At the head of an upright string instrument, a tuning mechanism hangs in front of a mast. This piece holds it there. Distances run forwards from the mast's front face.

- The mast is 50.8 mm square steel tube; this piece is welded to it on the centre line, its axis 25 mm below the mast's top.
- The neck, 31.75 mm wide, has its back at 184.9 mm. It isn't welded to this piece.
- Two flat plates carry the mechanism. They lie against both sides of the neck and run back along both sides of this piece. M6 screws pass from one plate to the other at 124.6 and 164.6 mm, on the axis.
- The string pulls down with 600 N at 214 mm. Assume that this piece takes all of it.
- One a year; indoor use, no paint.

The two plates must lie flat on neck and arm together, so the arm has to be exactly as wide as the neck: 31.75 mm. Square tube of that size gives both side faces without machining. It is 304 with a 3 mm wall, sawn to 184.85 mm to fill the space between neck and mast.

Bending is greatest at the mast: 600 N × 214 mm = 128 N m. The tube's section modulus is about 2760 mm³, which gives 46 MPa at the weld, well inside what 304 bears.

Two 6.6 mm holes go through both side walls for the M6 screws. They lie at mid-height, where downward bending puts almost no stress, so they cost no strength. They are drilled in a jig, because they must line up with holes in both plates. The ends stay square and open.

The part in build123d (millimetres):

```python
"""Top arm. z = 0 is the end at the neck, and z runs back along the axis to the mast's front face at 184.85."""

import math
from collections import namedtuple
from build123d import *

MAST_W = 50.8
NECK_W = 31.75
TUBE_WALL, TUBE_R = 3, 5
PITCH = {3: 0.5, 4: 0.7, 5: 0.8, 6: 1, 8: 1.25, 12: 1.75}
CLEAR = {3: 3.4, 4: 4.5, 5: 5.5, 6: 6.6, 8: 9, 12: 13}
RIVET_NUT_HEAD = 8
SLOT_GIVE = 2
NECK_FRONT = 13
NECK_Y, NECK_BACK = NECK_FRONT + NECK_W / 2, NECK_FRONT + NECK_W
MAST_Y = 255
MAST_FRONT = MAST_Y - MAST_W / 2
ARM_L = MAST_FRONT - NECK_BACK
TOP_ARM_Z = 1480
CHEEK_BOLTS = ((NECK_Y, 1525), (NECK_Y, TOP_ARM_Z), (65, TOP_ARM_Z), (105, TOP_ARM_Z))
X = Vector(1, 0, 0)
Y = Vector(0, 1, 0)
UP = (Align.CENTER, Align.CENTER, Align.MIN)


def on(at, out, x=None):
    """The place at a point whose z axis points along out."""
    return Plane(origin=at, x_dir=x, z_dir=out).location


Drilling = namedtuple("Drilling", "at along d depth kind", defaults=("through",))
TOP_ARM_HOLES = [Drilling((-NECK_W / 2, 0, y - NECK_BACK), X, CLEAR[6], NECK_W) for y, z in CHEEK_BOLTS if y > NECK_BACK]


def drill(holes):
    """Cuts the listed holes from the part that is being built; a slot runs along y."""
    for hole in holes:
        if hole.kind == "slot":
            with BuildSketch(on(hole.at, hole.along, Y)) as slot:
                SlotCenterToCenter(SLOT_GIVE, hole.d)
            extrude(slot.sketch, hole.depth, dir=hole.along, mode=Mode.SUBTRACT)
            continue
        with Locations(on(hole.at, hole.along)):
            Cylinder(hole.d / 2, hole.depth, align=UP, mode=Mode.SUBTRACT)
            if hole.kind == "sunk":
                Cone(RIVET_NUT_HEAD / 2, 0, RIVET_NUT_HEAD / 2, align=UP, mode=Mode.SUBTRACT)
            if hole.kind in ("blind", "socket"):
                core, deep = ((hole.d - PITCH[hole.d]) / 2, hole.depth + 3 * PITCH[hole.d]) if hole.kind == "blind" else (round(hole.d) / 2 - 0.1, hole.depth + 1)
                Cylinder(core, deep, align=UP, mode=Mode.SUBTRACT)
                with Locations((0, 0, deep)):
                    Cone(core, 0, point(2 * core), align=UP, mode=Mode.SUBTRACT)


def break_edges(edges, size):
    """Cut edges of a piece that is too large for the tumbler are broken at the bench; with a size of 0 they stay as they are cut."""
    if size:
        chamfer(edges, size)


def point(d):
    """Length of a 118 degree drill point."""
    return d / 2 / math.tan(math.radians(59))


width = NECK_W
length = ARM_L
holes = TOP_ARM_HOLES
edge = 0

with BuildPart() as tube:
    with BuildSketch():
        RectangleRounded(width, width, TUBE_R)
        RectangleRounded(width - 2 * TUBE_WALL, width - 2 * TUBE_WALL, TUBE_R - TUBE_WALL, mode=Mode.SUBTRACT)
    extrude(amount=length)
    break_edges(tube.edges().filter_by(Plane.XY), edge)
    drill(holes)

result = tube.part
```
